This plate joins the wheeled base of a 90 kg robot to its cabinet. Datum: midway between the drive wheels, x right, y rearward, in mm.

Above: 25 mm posts with M8 threads at (±156.25, -90), 300 N each, and (±150, 160), 150 N each. Plastic supports for 3.5 mm tapping screws at (±52, -132) and (±100, 215).

Below: pivot blocks with M6 threads at (±156.25, -113) and (±156.25, -67). Pillars with M6 threads at (±58, -112), (±135, 65) and, over the rear castors, (±150, 186). Rubber buffers, 32 x 16 mm, are glued on at (±128, -124) and (±128, -56). The rockers that carry the drive wheels turn in the pivot blocks, and press on the buffers at the ends of their travel.

An 80 mm scanner carrier rises through at (0, -168), with M4 screws from below at (±63, -168). Cable bushings for 24 mm holes sit at (120, 133) and (122, -202). Plugs below, between y = 65 and 115, must be reached from above. The covers leave 440 x 510. We need 150 a year.

Everything bolts to one flat level, so a single laser-cut plate does the job and puts all the holes in place in one cut. It is 4 mm 5052 aluminium, 380 x 470 mm with 50 mm corners, clear of the covers.

The front posts stand over the pivot blocks, so their load goes straight through. The rear posts stand 26 mm ahead of their pillars. 150 N x 26 mm = 3,900 N mm; over a 60 mm strip, 60 x 4²/6 = 160 mm³, that is 24 MPa.

The buffers are the harder case. If a wheel carries its corner alone, it pushes up 90 mm behind the pivot, and the buffer holds it at 34 mm: 300 N x 90/34 = 794 N. The buffer's middle lies 28 mm inside the pivot block's screws. 794 N x 28 mm = 22,200 N mm; over the same 60 mm strip, that is about 140 MPa. 5052-H32 yields at about 190 MPa, so the plate holds, but it should not be made thinner.

A 170 x 220 mm window, centred at (0, 55), opens the way to the plugs and stays clear of every support. The scanner hole is 81 mm, half a millimetre of room all round its carrier. Its two M4 screws come from below, and loose nuts on top would have to be held from the other side, so the plate has 5.4 mm holes for clinch nuts. The other screw holes are plain clearance holes.

CAD program (CadQuery, mm):

```python
"""Deck."""

import cadquery as cq

SIDES = (-1, 1)
CLEAR = {3: 3.4, 4: 4.5, 5: 5.5, 6: 6.6, 8: 9}  # ISO 273 medium clearance holes
CLINCH_HOLE = {3: 4.2, 4: 5.4, 5: 6.4}
TAPPING_CLEAR = 4


def four(x, y, centre=(0, 0)):
    return [(centre[0] + i * x, centre[1] + j * y) for i in SIDES for j in SIDES]


def pair(x, y):
    return [(-x, y), (x, y)]


TRUNK_AT = (120, 133)
GROMMET_D = 24
LIDAR_Y = -168
SWITCH_AT = (122, -202)
DECK_T = 4
ROCKER_X = 128
PIVOT_Y = -90
PIVOT_PLAY = 0.25
CARRIER_W = 32
FLANGE_T = 2
BLOCK = (20, 64, 40)
BLOCK_SCREW = 23
BLOCK_X = ROCKER_X + CARRIER_W / 2 + FLANGE_T + PIVOT_PLAY + BLOCK[0] / 2
REAR_CASTORS = pair(150, 186)
LONG_PILLARS = pair(58, -112) + pair(135, 65)
POSTS = pair(BLOCK_X, PIVOT_Y) + pair(150, 160)
LIDAR_WAY = 81
LIDAR_EARS = pair(63, LIDAR_Y)
SEAT_EARS, TOP_STANDS = pair(52, LIDAR_Y + 36), pair(100, 215)


def holes(*patterns):
    """A sketch of round holes: (diameter, points), ..."""
    sketch = cq.Workplane("XY")
    for diameter, points in patterns:
        sketch = sketch.pushPoints(points).circle(diameter / 2)
    return sketch


def block_screws():
    return four(BLOCK_X, BLOCK_SCREW, (0, PIVOT_Y))


plug_way = cq.Workplane("XY").center(0, 55).rect(170, 220).extrude(DECK_T).edges("|Z").fillet(25)

deck = (
    cq.Workplane("XY")
    .rect(380, 470)
    .extrude(DECK_T)
    .edges("|Z")
    .fillet(50)
    .cut(plug_way)  # the way to the plugs
    .cut(
        holes(
            (CLEAR[6], LONG_PILLARS + REAR_CASTORS + block_screws()),
            (CLEAR[8], POSTS),
            (TAPPING_CLEAR, TOP_STANDS + SEAT_EARS),
            (GROMMET_D, [TRUNK_AT, SWITCH_AT]),
            (LIDAR_WAY, [(0, LIDAR_Y)]),
            (CLINCH_HOLE[4], LIDAR_EARS),
        ).extrude(DECK_T)
    )
)

result = deck
```
